One side wall of a teaching arm's turret, 400 a year. The opposite wall mirrors it about y = 0. Datum: turning axis; x rearward, z up from the bearing ring on which the turret stands.

- Arm: two 3.95 mm pins at x = 12, z = 73.5 and 93.5. The links between the walls are 42.5 mm wide over their collars and want 0.25 mm free at each side before powder coating, which adds 0.06 mm to a face.
- Servo: put in from outside, output inward at (9, 27.6). Case 40.4 × 20, centred 10.1 ahead of the output; M3 ear holes on 49.5 × 10 about that centre. At the rear lower one, an 8 mm post with threaded ends ties both walls.
- Hub below: 9.8 mm pilot on the axis, M3 threads at (±6, −6), 2 mm dowels at (±11, −3.5).

The lower pin loads this wall with up to 35 N, nearly vertical. Pupils handle it.

The wall needs a broad foot on the hub and a flat plate for pins and servo, so it is one L of 1.5 mm aluminium 5052, laser cut and bent once. At the lower pin a 0.3 mm chamfer leaves 1.2 mm of the hole to bear, and the bearing stress is 35 / (3.95 × 1.2) = 7.4 MPa, so handling sets the thickness more than load does.

The inner face stands at y = −21.5, which gives the links their 0.25 mm; the coats on wall and link leave 0.13 mm of it. The foot is 70 mm long and stops 0.1 mm short of the centreline, so the two feet never fight. Half of a 10 mm hole fits the pilot. Dowel holes of 2.1 mm carry the torque, and 3.4 mm holes pass the screws.

The servo window is 40.9 × 20.5 mm. Three ear holes take clinch nuts; the fourth is plain, for the post's screw. Above the servo the plate tapers to a top edge 11 mm wide, 5.5 mm above the upper pin. The pin holes are reamed to 4 mm after bending, then the part is powder coated with its pin holes, dowel holes and nut threads plugged: bare to the powder, the holes would close to 3.88 mm for the 3.95 mm pins and 1.98 mm for the 2 mm dowels.

The part in CadQuery (millimetres):

```python
"""Near cheek: the turret's wall at -y. Here z = 0 is the table, 84.9 below the top of the bearing ring."""

from math import pi, sqrt
import cadquery as cq

NEAR, FAR = -1, 1
SIDES = (NEAR, FAR)
STEEL = 1.2
SHEET = 1.5
CORNER = 2
SMALL_CHAMFER = 0.3
M3_CLEAR = 3.4
CLINCH_HOLE = 4.2
SERVO_LENGTH, SERVO_WIDTH = 40.4, 20
SERVO_MIDDLE = -10.1
SERVO_HOLES = [(SERVO_MIDDLE + x * 49.5 / 2, y * 5) for x in SIDES for y in SIDES]
SERVO_WINDOW = (SERVO_LENGTH + 0.5, SERVO_WIDTH + 0.5)
FOOT_HEIGHT = 5
PILLAR = 50
DECK_STANDOFF = 25
PAN_TOP = FOOT_HEIGHT + STEEL
DECK_Z = PAN_TOP + PILLAR
BASE_TOP = DECK_Z + STEEL + DECK_STANDOFF
RING_HEIGHT = 2.5
TURRET_PILOT = 10
TURRET_FLOOR = BASE_TOP + RING_HEIGHT
HUB_SCREWS = [(x * 6, y * 6) for x in SIDES for y in SIDES]
DOWEL_SLIP = 2.1
CHEEK_DOWELS = [(x * 11, y * 3.5) for x in SIDES for y in SIDES]
PITCH = 20  # between the two pins of shoulder, elbow and wrist
PUSHROD_LENGTH = 46
SHOULDER = (12, BASE_TOP + 76)
SERVO_SET_FORWARD = 3
TURRET_SERVO = (SHOULDER[0] - SERVO_SET_FORWARD, SHOULDER[1] - sqrt(PUSHROD_LENGTH**2 - SERVO_SET_FORWARD**2))
PIN = 4  # the reamed holes
LINK_END = 5.5
TURRET_HALF, TURRET_REACH = 23, 35
CHEEK_FRONT_KNEE, CHEEK_REAR_KNEE = SHOULDER[1] - 30, SHOULDER[1] - 37
CHEEK_TOP = SHOULDER[1] + PITCH + LINK_END
CHEEK_HOLES = [(TURRET_SERVO[0] + x, TURRET_SERVO[1] + z) for x, z in SERVO_HOLES]
POST_AT = CHEEK_HOLES[2]  # the rear lower screws of both servos go into a post that ties the cheeks
CHEEK_NUTS = [hole for hole in CHEEK_HOLES if hole != POST_AT]


def above(point):
    """The upper pin of a pair."""
    return (point[0], point[1] + PITCH)


def upright(y):
    """The plane of a side view at y: its sketch is (x, z), and it extrudes toward -y."""
    return cq.Workplane("XZ", origin=(0, y, 0))


knee = TURRET_FLOOR + 2 * SHEET
plate = (
    upright(SHEET - TURRET_HALF)
    .polyline([(-TURRET_REACH, knee), (TURRET_REACH, knee), (TURRET_REACH, CHEEK_REAR_KNEE), (SHOULDER[0] + LINK_END, CHEEK_TOP),
               (SHOULDER[0] - LINK_END, CHEEK_TOP), (-TURRET_REACH, CHEEK_FRONT_KNEE)])
    .close()
    .extrude(SHEET)
    .edges("|Y").filter(lambda e: e.Center().z > knee + 1).fillet(CORNER)
)
holes = (
    upright(SHEET - TURRET_HALF)
    .pushPoints([SHOULDER, above(SHOULDER)]).circle(PIN / 2)
    .pushPoints([(TURRET_SERVO[0] + SERVO_MIDDLE, TURRET_SERVO[1])]).rect(*SERVO_WINDOW)
    .pushPoints(CHEEK_NUTS).circle(CLINCH_HOLE / 2)
    .pushPoints([POST_AT]).circle(M3_CLEAR / 2)
    .extrude(SHEET)
)

# Section of bent sheet.
foot = (
    cq.Workplane("YZ")
    .moveTo(-TURRET_HALF, knee + 1)
    .lineTo(-TURRET_HALF, knee)
    .tangentArcPoint((-TURRET_HALF + 2 * SHEET, TURRET_FLOOR), relative=False)
    .lineTo(-0.1, TURRET_FLOOR)
    .lineTo(-0.1, TURRET_FLOOR + SHEET)
    .lineTo(-TURRET_HALF + 2 * SHEET, TURRET_FLOOR + SHEET)
    .tangentArcPoint((-TURRET_HALF + SHEET, knee), relative=False)
    .lineTo(-TURRET_HALF + SHEET, knee + 1)
    .close()
    .extrude(TURRET_REACH, both=True)
)
floor_holes = (
    cq.Workplane("XY", origin=(0, 0, TURRET_FLOOR))
    .circle(TURRET_PILOT / 2)
    .pushPoints(HUB_SCREWS).circle(M3_CLEAR / 2)
    .pushPoints(CHEEK_DOWELS).circle(DOWEL_SLIP / 2)
    .extrude(SHEET)
)

cheek = plate.cut(holes).union(foot).cut(floor_holes)

# The outer rims of the pivot holes
cheek = (
    cheek.faces("<Y").edges("%CIRCLE")
    .filter(lambda rim: abs(rim.Length() - pi * PIN) < 0.01)
    .chamfer(SMALL_CHAMFER)
)

result = cheek
```
